We need the box in which an installer connects our motor. Datum: the skin of the round motor housing (168.2 mm across) at shaft height; x toward the pump, y up, z outward.

Two M5 nuts in the housing, 10 degrees above and below the datum, hold the box. A foam seal between them needs a gap of 1.3 mm. Nine leads, a bundle of 8.4 mm, come out at x = -20.5 through a grommet with a 16 mm rim. They go to a terminal strip 59 × 21 mm and 17.5 mm high, held by two M3 screws 40 mm apart, and some must pass beneath it. The supply arrives from below in 1/2 in conduit (22.2 mm hole), with an earth wire on an M5 ring. The box must be earthed to the housing. A lid takes four M4 screws on 56 × 87 mm.

Stay within 60 mm of the skin, lid included. Damp room; 3,000 a year.

Bosses, posts and a curved base in one thin shell suit die casting, and 3,000 a year carry the die. The A380 box is 69 × 99 mm and 48.7 mm deep, with 2.5 mm walls. It parts at its rim, with 1 degree of draft outside and 1.2 inside.

The strip stands on two posts 22 mm out from the skin, which leaves about 18 mm beneath it for the leads. It sits above the middle, at y = 17, so the lower half stays free for the supply that comes up through the 22.2 mm hole. Above the strip, 9 mm remain to the rim. The earth screw has its own post at the lower right.

Two lands, 30 × 10 mm, stand on the bare housing under the fixing screws. They carry the earth, metal on metal, and stop the foam at 1.3 mm. Corner bosses take the lid's screws. An 18 mm window clears the grommet.

The part in FreeCAD (millimetres):

```python
"""Terminal box."""

import math
import FreeCAD as App
import Part
from FreeCAD import Vector

M3 = (3, 0.5, 2.5)
M4 = (4, 0.7, 3.3)
M5 = (5, 0.8, 4.2)
CLEAR_M5 = 5.5
FRAME_D = 168.2
FRAME_R = FRAME_D / 2
DIE_DRAFT = 2.5
POCKET_DRAFT = 3.5
WINDOW_DRAFT = 6
DIE_BLEND = 0.8
BOX_WIDE = 69
BOX_HIGH = 99
BOX_DEEP = 48.7
BOX_CORNER = 6
BOX_WALL, BOX_DRAFT, BOX_ROOM_DRAFT, BOX_SADDLE, POST_R, STRIP_POST_R = 2.5, 1, 1.2, 20, 5, 3.2
BOX_BOSS_R, BOX_CORED, STRIP_CORED = 3.4, (4.6, 10), (3.4, 10)  # the last two: across, and the height at which they end
BOX_GASKET = 2
BOX_GASKET_SQUEEZED = 1.3
BOX_LAND = (30, 10, 2)
LID_SCREWS = (56, 87)
LID_TAPPED, STRIP_TAPPED, EARTH_TAPPED = (10, 12), (8, 9.5), (10, 11.5)  # deep, drilled
LEAD_HOLE_X = -20.5
LEAD_WINDOW = 18
BOX_SCREW_ANGLES, BOX_SCREW_SEAT = (170, 190), 4.2  # their nuts and tips stand clear of the leads
STRIP_Y, STRIP_SEAT, STRIP_SCREWS = 17, 22, 40  # the supply runs straight up from the conduit into the lower row
EARTH_AT, CONDUIT_AT, CONDUIT_HOLE = (16, -24, 12), 28, 22.225  # hole for 1/2 in conduit


def polar(r, angle):
    return r * math.cos(math.radians(angle)), r * math.sin(math.radians(angle))


def grid(wide, high, z):
    """The four corners of a rectangle about the Z axis."""
    return [Vector(i * wide / 2, j * high / 2, z) for i in (-1, 1) for j in (-1, 1)]


def rounded_rectangle(centre, wide, high, corner):
    x, y = wide / 2 - corner, high / 2 - corner
    arcs = [
        Part.makeCircle(corner, centre + Vector(i * x, j * y, 0), Vector(0, 0, 1), start, start + 90)
        for i, j, start in ((1, 1, 0), (-1, 1, 90), (-1, -1, 180), (1, -1, 270))
    ]
    edges = []
    for i, arc in enumerate(arcs):
        edges += [Part.makeLine(arcs[i - 1].Vertexes[-1].Point, arc.Vertexes[0].Point), arc]
    return Part.Wire(edges)


def drafted_block(top, wide, high, corner, deep, draft, splines=False):
    """A rounded block that hangs from the centre of its top and narrows downwards by the draft."""
    inset = deep * math.tan(math.radians(draft))
    sections = [
        rounded_rectangle(top, wide, high, corner),
        rounded_rectangle(top - Vector(0, 0, deep), wide - 2 * inset, high - 2 * inset, corner - inset),
    ]
    if splines:
        sections = [section.toNurbs() for section in sections]
    return Part.makeLoft(sections, True, True)


def drafted_pin(top, r, deep, draft):
    """A round pin that hangs from the centre of its top and widens downwards by the draft."""
    return Part.makeCone(r + deep * math.tan(math.radians(draft)), r, deep, top - Vector(0, 0, deep))


def frame(r):
    """A cylinder on the frame's axis, with its seam at the bottom."""
    cylinder = Part.makeCylinder(r, 2 * BOX_WIDE)
    cylinder.Placement = App.Placement(Vector(-BOX_WIDE, 0, -FRAME_R), App.Rotation(Vector(0, 1, 0), 90))
    return cylinder


def tapped(thread, deep, drilled):
    """The room of a tapped hole that runs down Z."""
    hole = Part.makeCylinder(thread[0] / 2, deep, Vector(0, 0, -deep))
    return hole.fuse(Part.makeCylinder(thread[2] / 2, drilled, Vector(0, 0, -drilled))).removeSplitter()


def box_form(inset, draft):
    """The box's outside, or the room inset within it, down to the saddle on the frame."""
    form = drafted_block(Vector(0, 0, BOX_DEEP), BOX_WIDE - 2 * inset, BOX_HIGH - 2 * inset, BOX_CORNER - inset,
                         BOX_DEEP + BOX_SADDLE, draft)
    return form.cut(frame(FRAME_R + BOX_GASKET_SQUEEZED + inset))


STRIP_POSTS = [Vector(side * STRIP_SCREWS / 2, STRIP_Y, STRIP_SEAT) for side in (-1, 1)]
BOX_POSTS = [
    App.Placement(Vector(0, 0, -FRAME_R), App.Rotation(Vector(1, 0, 0), angle - 180))
    * App.Placement(Vector(0, 0, FRAME_R + BOX_SCREW_SEAT), App.Rotation())
    for angle in BOX_SCREW_ANGLES
]  # square to the frame
CONDUIT = (
    App.Placement(Vector(0, -BOX_HIGH / 2, BOX_DEEP), App.Rotation(Vector(1, 0, 0), 90 + BOX_DRAFT))
    * App.Placement(Vector(0, CONDUIT_AT - BOX_DEEP, 0), App.Rotation())
)  # in the drafted bottom wall


def box_shell():
    """The box's outside with its two lands; its corner bosses and the strip's posts are cored out from the saddle"""
    lands = []
    for angle in BOX_SCREW_ANGLES:
        top = Vector(0, polar(FRAME_R, angle)[1], BOX_GASKET)
        lands.append(drafted_block(top, *BOX_LAND, 3 * BOX_GASKET, POCKET_DRAFT).cut(frame(FRAME_R)))
    shell = box_form(0, BOX_DRAFT).fuse(lands).removeSplitter()
    cores = [drafted_pin(top, BOX_CORED[0] / 2, BOX_CORED[1] + BOX_SADDLE, BOX_ROOM_DRAFT)
             for top in grid(*LID_SCREWS, BOX_CORED[1])]
    cores += [drafted_pin(Vector(post.x, post.y, STRIP_CORED[1]), STRIP_CORED[0] / 2, BOX_SADDLE, POCKET_DRAFT)
              for post in STRIP_POSTS]
    return shell.cut(cores)


def box_room():
    """The inside of the box, round the corner bosses and the posts for screws, terminal strip and earth screw"""
    room = box_form(BOX_WALL, BOX_ROOM_DRAFT)
    # the upper two bosses have spline sides
    bosses = [drafted_block(top, 2 * BOX_BOSS_R + 4, 2 * BOX_BOSS_R + 4, BOX_BOSS_R,
                            BOX_DEEP + BOX_SADDLE, -BOX_ROOM_DRAFT, splines=top.y > 0)
              for top in grid(LID_SCREWS[0] + 4, LID_SCREWS[1] + 4, BOX_DEEP)]
    room = room.cut(bosses).removeSplitter()
    # the upright edges where the bosses meet the walls
    room = room.makeFillet(1.5, [
        e for e in room.Edges
        if e.BoundBox.ZLength > BOX_DEEP
        and (abs(e.CenterOfMass.x) > LID_SCREWS[0] / 2 + 1 or abs(e.CenterOfMass.y) > LID_SCREWS[1] / 2 + 1)
    ])
    saddle = max((f for f in room.Faces if isinstance(f.Surface, Part.Cylinder)), key=lambda f: f.Area)
    room = room.makeFillet(DIE_BLEND, saddle.Edges)
    for places, r in ((STRIP_POSTS, STRIP_POST_R), ([Vector(*EARTH_AT)], POST_R)):
        room = room.cut([drafted_pin(place, r, BOX_DEEP, DIE_DRAFT) for place in places])
        # the feet of the posts
        room = room.makeFillet(DIE_BLEND, [
            e for e in room.Edges
            if any(math.hypot(e.CenterOfMass.x - place.x, e.CenterOfMass.y - place.y) < r
                   and e.BoundBox.ZMax < place.z - 1 for place in places)
        ])
    pad = Part.makeCone(POST_R + BOX_WALL / 2, POST_R, BOX_WALL, Vector(0, 0, -BOX_WALL))
    room = room.cut([pad.transformed(post.toMatrix()) for post in BOX_POSTS])  # low pads for the two screws
    window = Part.makeCone(LEAD_WINDOW / 2, LEAD_WINDOW / 2 + 2 * BOX_WALL * math.tan(math.radians(WINDOW_DRAFT)),
                           2 * BOX_WALL, Vector(LEAD_HOLE_X, 0, 0))  # the window for the leads
    return room.fuse(window).removeSplitter()


box = box_shell().cut(box_room())
screw_hole = Part.makeCylinder(CLEAR_M5 / 2, 2 * BOX_WALL, Vector(0, 0, -2 * BOX_WALL))
holes = [screw_hole.transformed(post.toMatrix()) for post in BOX_POSTS]
holes += [tapped(M4, *LID_TAPPED).translated(place) for place in grid(*LID_SCREWS, BOX_DEEP)]
holes += [tapped(M3, *STRIP_TAPPED).translated(place) for place in STRIP_POSTS]
holes.append(tapped(M5, *EARTH_TAPPED).translated(Vector(*EARTH_AT)))
conduit_hole = Part.makeCylinder(CONDUIT_HOLE / 2, 2 * BOX_WALL, Vector(0, 0, -2 * BOX_WALL))
holes.append(conduit_hole.transformed(CONDUIT.toMatrix()))
box = box.cut(holes).removeSplitter()

result = box
Part.show(result)
```
